This foot on the end of a long M3 clamp screw presses on a copper busbar with 250 N without marking it. It is fixed to the screw and turns with it, so it must slip on the bar at under 0.2 Nm, or the joint to the screw could loosen. The screw's axis runs 4.5 mm from a flat housing face, which the part must pass freely over its whole travel. Production needs 80,000 a year.

Plastic spares the copper, but 250 N on the end of an M3 screw would be 35 MPa. So the tip is moulded round a standard M3 nut. Nut and screw end together press on about 26 mm² of its floor, under 10 MPa. Polyamide 6 with 30 % glass bears that, and the steel thread can be locked to the screw.

The disc is 8.6 mm across, which clears the housing by 0.2. If all of it touched the bar, it would drag with about 0.22 Nm at a friction of 0.3. So only a 5 mm land touches and the rim is relieved by 0.3 mm: 250 x 0.3 x 1.67 mm = 0.13 Nm.

The floor under the nut is 1.6 mm thick, and 1 mm of plastic closes over the nut to keep it in. The whole tip is 5 mm high.

CAD program (CadQuery, mm):

```python
"""Tip. Insulating cap; its nut and the screw's end bear on z = 0."""

import math

import cadquery as cq

ROOT = 0.5
SCREW_HOLE = 3.4
TIP_D, TIP_T, TIP_BOSS, TIP_HIGH = 8.6, 3.6, 6, 5
TIP_DEEP, TIP_LAND, TIP_RELIEF = 3.4, 5, 0.3  # the small land slips on the bar at 0.13 Nm, long before the locked thread
HEX_FLATS, HEX_HIGH = 5.5, 2.4  # ISO 4032 M3, moulded into the tip, where it spreads the screw's thrust


def make_tip_nut():
    return cq.Workplane("XY").polygon(6, HEX_FLATS / math.cos(math.pi / 6)).extrude(HEX_HIGH)


face = TIP_DEEP - TIP_HIGH
s = (
    cq.Sketch()
    .polygon([
        (0, face), (TIP_LAND / 2, face), (TIP_D / 2, face + TIP_RELIEF), (TIP_D / 2, face + TIP_T), (TIP_BOSS / 2, TIP_DEEP),
        (SCREW_HOLE / 2, TIP_DEEP), (SCREW_HOLE / 2, 0), (0, 0), (0, face),
    ])
    .vertices(cq.selectors.NearestToPointSelector((TIP_D / 2, face + TIP_RELIEF, 0)))
    .fillet(ROOT)
)

result = (
    cq.Workplane("XZ")
    .placeSketch(s)
    .revolve(360, (0, 0, 0), (0, 1, 0))
    .cut(make_tip_nut())
)
```
